This part carries a balance's pan load to a force coil and lets the pan move only vertically. No joint in it may creep. Distances run forward from the stem's axis, heights from the bench, in mm.

- **Stem:** M10 x 1 bush from above; 5 x 7 x 5 liner from height 13.
- **Base:** seat 18.04 wide at height 20; M4 at 118 and 139.
- **Weight carrier:** on a face at -9; M3 at ±5.5, height 28.
- **Coil axis at 70:** magnet 40 across on a shelf at 26, M3 at ±12.5, 5 mm centring tube; coil former hangs from height 50.
- **Null sensor:** beam at 95.5, height 53.5, mid-width; 0.5 mm vane on the lever, M3 at 81.5; 2 mm stop pin at height 47.
- **Coil leads:** two solder strips on the right side, M2 at 27.6, height 53.5, and at 29.6, height 41.

Load is 6.08 N, or 16.5 N in overload, up to 60 off axis. The coil gives 18 N/A, has 150 ohm and may make 0.3 W; with the pan empty it already carries 4 mA. Room: heights 7 to 69. A fitter trims corner error with a key from the front, at ±6, height 40.5. 4,000 a year, 10 to 30 °C.

Clamped levers and strips can creep, so this is one block of 7075-T6, 18 mm thick, milled from stress-relieved plate. Slots 4 mm wide leave receiver, two guides, coupling, lever and fixed heel.

**Lever.** Balanced directly, 6.08 N would take 0.34 A, or 17 W. Three 6 mm bores in a row, 0.08 mm apart, give a short arm of 6.08 mm. The coil hangs at 49.9 mm. That is 8.2 to 1, so full load adds 41 mA to the 4 mA of the empty pan. At 45 mA the coil makes 0.30 W, all that it may.

**Guides.** They lie 51 mm apart, which uses most of the height. Overload at the side puts 16.5 x 60 / 51 = 19 N across a guide 77 mm long, or 1,490 N mm. The weakest flexure is 0.15 mm thick, in two 6 mm strips with a section modulus of 7.8 mm³: 190 MPa, well below yield.

**Trimming.** The upper guide ends on two columns. A set screw in a tongue bends each.

Flexures are cut while the block is solid; the slots free them last.

The part in CadQuery (millimetres):

```python
"""Cell block. Its origin is on the stem's axis at bench level; y runs to the rear, so the brief's distances are -y."""

from math import atan2, degrees, hypot
import cadquery as cq

SIDES = (1, -1)
TAP_DRILL = {3: 2.5, 4: 3.3, 6: 5}
CELL_T, CELL_Z, CELL_END, RECEIVER = 18, (10, 66), -102, 9
FLEXURE, GUIDE_FLEXURE, NOTCH_R, SLOT, GUIDE_T = 0.08, 0.15, 3, 4, 5  # 5 N/mm at the pan
ARM = 2 * NOTCH_R + FLEXURE  # short arm of the lever
COUPLING_Y = -RECEIVER - SLOT / 2 - ARM / 2
PIVOT_Y, PIVOT_Z, COUPLING_Z, COIL_Y = COUPLING_Y - ARM, 48, 31, -70  # lever 8.2 to 1
GUIDE_Y, GUIDE_Z = (-12, -89), (CELL_Z[0] + GUIDE_T / 2, CELL_Z[1] - GUIDE_T / 2)
SLOT_Z = (CELL_Z[0] + GUIDE_T + SLOT / 2, CELL_Z[1] - GUIDE_T - SLOT / 2)
LEVER_Z = (PIVOT_Z + SLOT / 2, SLOT_Z[1] - SLOT / 2)
COLUMN_Y, TONGUE_T, FORK_W, FORK_Z = -99, 5, 6, 36.5  # the upper guide ends on two columns; a screw in a tongue bends each, to trim the corner load
SLIT_Y, SLIT_Z, TRIM_HOLES = COLUMN_Y - SLOT / 2, (35, 57), [(s * 6, 40.5) for s in SIDES]
TONGUE_Y = COLUMN_Y - SLOT - TONGUE_T
SLOTS = [[(COUPLING_Y + ARM / 2, COUPLING_Z), (COUPLING_Y + ARM / 2, SLOT_Z[1]), (GUIDE_Y[1], SLOT_Z[1]), (GUIDE_Y[1], PIVOT_Z), (PIVOT_Y - ARM / 2, PIVOT_Z)],
         [(COUPLING_Y - ARM / 2, PIVOT_Z), (COUPLING_Y - ARM / 2, SLOT_Z[0])], [(GUIDE_Y[0], SLOT_Z[0]), (GUIDE_Y[1], SLOT_Z[0])],
         [(TONGUE_Y - SLOT, SLIT_Z[0]), (SLIT_Y, SLIT_Z[0]), (SLIT_Y, SLIT_Z[1])]]
NOTCHES = [(y, z + s * (NOTCH_R + GUIDE_FLEXURE / 2)) for y in GUIDE_Y for z in GUIDE_Z for s in SIDES]
NOTCHES += [(COUPLING_Y + s * ARM / 2, z) for z in (COUPLING_Z, PIVOT_Z) for s in SIDES] + [(PIVOT_Y - ARM / 2, PIVOT_Z)]
WINDOW_W, WINDOW_R, POT_Z = 44, 2, 26
HEEL_END, HEEL_Z, HEEL_HOLES = -145, (20, SLIT_Z[0] - SLOT / 2), [(0, -118), (0, -139)]
CELL_OUTLINE = [(RECEIVER, CELL_Z[0]), (RECEIVER, CELL_Z[1]), (CELL_END, CELL_Z[1]), (TONGUE_Y, CELL_Z[1] - 3.5), (TONGUE_Y, HEEL_Z[1]), (HEEL_END, HEEL_Z[1]),
                (HEEL_END, HEEL_Z[0]), (CELL_END, HEEL_Z[0]), (CELL_END, CELL_Z[0])]
HEEL_R, ACCESS_D, LEVER_MID = 3, 6, sum(LEVER_Z) / 2
FIXTURE_HOLES, LOCK_HOLE = [(-7.5, 23.5), (-35, 33), (-128.5, 26.5)], (-45, LEVER_MID)  # they hold receiver and lever while the cell is cut and built
BEAM_Y = -95.5
BEAM_D = 3.1
VANE_T = 0.5
VANE_SCREW = -81.5
REBATE_Y = -76
STOP_Z = 47
STOP_D = 2
TERMINALS = {"lever": (PIVOT_Y - 2, LEVER_MID), "frame": (PIVOT_Y - 4, 41)}  # y, z; two ribbons cross the pivot between them
TAG_SCREW = -5.5
TAG_BORE = 2.4
TAG_SEAT = (4.4, 2)
TAG_HOLES = [(y + TAG_SCREW, z) for y, z in TERMINALS.values()]
BORE_D = 9
BORE_Z = 31
TAIL_D = 5
LINER, TAIL_LINER_Z = 1, 13  # wall of the stem's two PTFE-lined bushes
BUSH_THREAD = 10
BUSH_L = 11.5
POT_SCREW_R = 12.5
CORE_D = 5
PILOT_D = 4
PILOT_HEAD = 7.5
PILOT_SEAT = LEVER_Z[1] - 0.5
CARRIER_HOLES = [(s * 5.5, 28) for s in SIDES]


def side():
    """The y, z plane on the block's -x face."""
    return cq.Workplane("YZ", origin=(-CELL_T / 2, 0, 0))


def cross_hole(places, d, depth=CELL_T):
    """Round holes along x, from the -x face."""
    return side().pushPoints(places).circle(d / 2).extrude(depth)


def cross_slot(a, b):
    """A slot through the block, its end centres at a and b."""
    dy, dz = b[0] - a[0], b[1] - a[1]
    middle = (a[0] + b[0]) / 2, (a[1] + b[1]) / 2
    return side().pushPoints([middle]).slot2D(hypot(dy, dz) + SLOT, SLOT, degrees(atan2(dz, dy))).extrude(CELL_T)


def bore(places, d, z0, z1):
    """Round upright holes, d across, from z0 to z1."""
    return cq.Workplane("XY", origin=(0, 0, z0)).pushPoints(places).circle(d / 2).extrude(z1 - z0)


def tapped(d, depth):
    """A blind thread along -y, drilled 2 deeper."""
    r = TAP_DRILL[d] / 2
    profile = [(0, 0), (d / 2, 0), (d / 2, -depth), (r, -depth), (r, -depth - 2), (0, -depth - 2 - 0.6 * r)]
    return cq.Workplane("XY").polyline(profile).close().revolve(360, (0, 0, 0), (0, 1, 0))


def make_cell_block():
    half, under = CELL_T / 2, [(0, COIL_Y + s * POT_SCREW_R) for s in SIDES]
    cell = (
        side().polyline(CELL_OUTLINE).close().extrude(CELL_T)
        .edges(cq.selectors.NearestToPointSelector((0, CELL_END, HEEL_Z[0]))).fillet(HEEL_R)
    )
    for path in SLOTS:
        for a, b in zip(path, path[1:]):
            cell = cell.cut(cross_slot(a, b))
    cell = cell.cut(cross_hole(NOTCHES, 2 * NOTCH_R))
    window = (
        cq.Workplane("XY").box(CELL_T, WINDOW_W, LEVER_Z[0] - POT_Z)
        .edges("|X").fillet(WINDOW_R)
        .translate((0, COIL_Y, (POT_Z + LEVER_Z[0]) / 2))
    )
    cell = (
        cell.cut(window)
        .cut(cross_hole(FIXTURE_HOLES + [LOCK_HOLE, (VANE_SCREW, LEVER_MID)], 3.4))
        .cut(cross_hole([(BEAM_Y, LEVER_MID)], BEAM_D))
        .cut(cross_hole([(BEAM_Y, STOP_Z)], STOP_D + 0.05))
    )
    fork = (
        cq.Workplane("XY", origin=(0, TONGUE_Y, FORK_Z))
        .slot2D(2 * (GUIDE_Y[1] - TONGUE_Y) + FORK_W, FORK_W, 90)
        .extrude(CELL_Z[1])
    )
    vane_seat = (
        cq.Workplane("XY")
        .box(half + VANE_T / 2, REBATE_Y - GUIDE_Y[1], SLOT_Z[1] - PIVOT_Z, centered=False)
        .translate((-VANE_T / 2, GUIDE_Y[1], PIVOT_Z))
    )
    cell = (
        cell.cut(fork)
        .cut(vane_seat)  # seat of the vane
        .cut(bore([(0, 0)], BORE_D, BORE_Z, CELL_Z[1]))
        .cut(bore([(0, 0)], BUSH_THREAD, CELL_Z[1] - BUSH_L - 2, CELL_Z[1]))
        .cut(bore([(0, 0)], TAIL_D + 0.5, CELL_Z[0], BORE_Z))
        .cut(bore([(0, 0)], TAIL_D + 2 * LINER, CELL_Z[0], TAIL_LINER_Z + TAIL_D + 0.5))
        .cut(bore([(0, COIL_Y)], PILOT_HEAD, PILOT_SEAT, CELL_Z[1]))
        .cut(bore([(0, COIL_Y)], PILOT_D, PIVOT_Z, SLOT_Z[1]))
        .cut(bore([(0, COIL_Y)], CORE_D, SLOT_Z[0], POT_Z + 1))
        .cut(bore(under + [(0, COIL_Y)], ACCESS_D, CELL_Z[0], SLOT_Z[0]))
        .cut(bore(under, 3.4, SLOT_Z[0], POT_Z + 1))
        .cut(bore(HEEL_HOLES, 4.5, *HEEL_Z))
    )
    for x, z in CARRIER_HOLES:
        cell = cell.cut(tapped(3, 6).translate((x, RECEIVER, z)))
    cell = cell.cut(cross_hole(TAG_HOLES, TAG_BORE)).cut(cross_hole(TAG_HOLES, *TAG_SEAT))
    trim = cq.Workplane("XZ", origin=(0, TONGUE_Y, 0)).pushPoints(TRIM_HOLES).circle(1.5).extrude(-(TONGUE_T + 1))
    return cell.cut(trim)


result = make_cell_block()
```
